This hand lever pumps a ratchet tube bender: four fingers squeeze it toward a fixed handle. Datum: pivot axis, with the pawl's bore upright.

- Pivot: 6 mm pin in bushes 8 mm outside and 4 mm long, between cheeks about 21 mm apart.
- Pawl: 11.8 mm round, axis 0.5 ahead of the pivot, tail 13 below, sinks 1.6 mm. Its tail presses the bore's front wall with 2.1 kN. Its spring stands on a floor 21 below.
- Hand: 350 N, 107 behind the pivot.
- Trip dowel: 4 × 20 mm, 9.8 behind and 3 above, carried between lugs 6.5 mm apart.
- Return spring: 0.7 mm wire hook, 12 ahead and 28 below.
- Stops: shut, on its back 58.5 behind and 9 below; open, on a flat 9.5 ahead.
- When shut, a 7.6 mm screw head reaches 11 below at 51 behind.
- Outdoor use; 4,000 a year.

The lever is thick where the hand and the pawl need it, which suits a forging better than a casting that would draw pores. It is drop forged in 6061, aged to T6 and powder coated, with the parting on its middle plane and 3° of draft each way.

The hub is 20 mm wide. Its bore is drilled 11.8 mm to the spring's floor and reamed to 12 mm only down to 18 mm, past the pawl's lowest point. A through hole of 8 mm takes both bushes. A 5 mm fin behind the hub carries the trip dowel between the lugs, and a lug in front takes the spring hook.

A scoop in the back clears the screw head by about 1 mm. The arm is still 11 mm deep there: 350 N × 56.5 mm gives about 70 MPa. Its underside is plain where the fingers press, with the edges rounded to 2.5 mm. A 22 mm ball keeps the hand from sliding off the end.

Five scallops of 10 mm radius, about 13.5 mm apart, would give more grip, but they are narrower than a finger and wouldn't place the four fingers. They would also meet in bare ridges of about 95° and cut away the rounding of the arm's lower edges, so these edges would dig into the fingers at 350 N. The plain underside grips less, and leaves it to the ball to stop a hand that slides.

The model, in build123d:

```python
"""Lever."""

from functools import cache
from math import radians, tan
from build123d import *

BORE_Y, BORE_D, BORE_DRILL, BORE_REAMED, BORE_FLOOR = -0.5, 12, 11.8, -18, -21  # ahead of the pin, so the pawl fits one way only
BUSH_D = 8
# Place, half width, underside, top; the underside stays plain, so that its edges keep their rounding under the fingers
LEVER_ROWS = [(4, 8.6, -25.5, -11.5), (22, 8.2, -25.5, -12), (39, 7.8, -25, -12), (56, 7.7, -22.5, -9.5), (72, 7.5, -20, -6.5),
              (90, 7.5, -19.5, -5.5), (108, 7.5, -20.5, -7.5), (127, 7.3, -23, -11), (143, 7, -26, -15.5),
              (152, 6.3, -30, -20.5), (159, 4.5, -34, -27.5)]
HUB_FRONT, HUB_REAR, HUB_TOP, HUB_FOOT, HUB_BEVEL, HUB_WIDTH = -9.5, 7.2, 7.1, -26, 6, 20
LEVER_DRAFT, LEVER_EDGE_R = 3, 2.5
BALL_AT, BALL_R = (152.4, -33.3), 11.2
SCOOP, SCOOP_R = (50.5, -12.3), 10  # in the lever's back, under the leaf screw
TRIP_AT = (9.8, 3)
TRIP_R = 4
TRIP_WIDTH = 5
TRIP_HOLE = 3.98
EYE_AT, EYE_R, EYE_WIDTH, EYE_HOLE = (-12, -28), 3.5, 5.5, 2.5  # takes the return spring


def slope(angle):
    return tan(radians(angle))


def both_sides(half):
    """An outline from its right half."""
    return [*half, *((-x, y) for x, y in reversed(half) if x)]


@cache
def lever_blank():
    with BuildPart() as lever:
        for y, half, low, top in LEVER_ROWS:
            with BuildSketch(Plane.XZ.offset(-y)) as section:
                lean = half * slope(LEVER_DRAFT)
                Polygon(both_sides([(0, low), (half, low + lean), (half, top - lean), (0, top)]), align=None)
                fillet([v for v in section.vertices() if abs(v.X) > 1], LEVER_EDGE_R)
        loft()
        axis = Axis((0, SCOOP[0], SCOOP[1] + SCOOP_R), (1, 0, 0))
        with BuildSketch(Plane(axis.position)):
            with BuildLine():
                waist = ThreePointArc((10, SCOOP_R + 1.2), (0, SCOOP_R), (-10, SCOOP_R + 1.2))
                Polyline(waist @ 1, (-10, 0), (10, 0), waist @ 0)
            make_face()
        revolve(axis=axis, mode=Mode.SUBTRACT)
        with Locations((0, *BALL_AT)):
            Sphere(BALL_R, rotation=(0, 90, 0))
        with BuildSketch(Plane.YZ) as hub:
            Polygon((HUB_FRONT, HUB_FOOT), (HUB_REAR, HUB_FOOT), (HUB_REAR, HUB_TOP), (HUB_FRONT + HUB_BEVEL, HUB_TOP),
                    (HUB_FRONT, HUB_TOP - HUB_BEVEL), align=None)
            fillet(hub.vertices(), 2)
        extrude(amount=HUB_WIDTH / 2, both=True, taper=LEVER_DRAFT)
        for (y, z), r, width, stem in (TRIP_AT, TRIP_R, TRIP_WIDTH, (-2.5, -1)), (EYE_AT, EYE_R, EYE_WIDTH, (3, 1.2)):
            with BuildSketch(Plane.YZ):
                SlotCenterPoint((y + stem[0], z + stem[1]), (y, z), 2 * r)
            extrude(amount=width / 2, both=True, taper=LEVER_DRAFT)
    return lever.part


with BuildPart() as lever:
    add(lever_blank())
    for d, floor in (BORE_DRILL, BORE_FLOOR), (BORE_D, BORE_REAMED):
        with BuildSketch(Plane.XY.offset(floor)), Locations((0, BORE_Y)):
            Circle(d / 2)
        extrude(amount=40, mode=Mode.SUBTRACT)
    with BuildSketch(Plane.YZ):
        for place, d in ((0, 0), BUSH_D), (TRIP_AT, TRIP_HOLE), (EYE_AT, EYE_HOLE):
            with Locations(place):
                Circle(d / 2)
    extrude(amount=HUB_WIDTH, both=True, mode=Mode.SUBTRACT)

result = lever.part
```
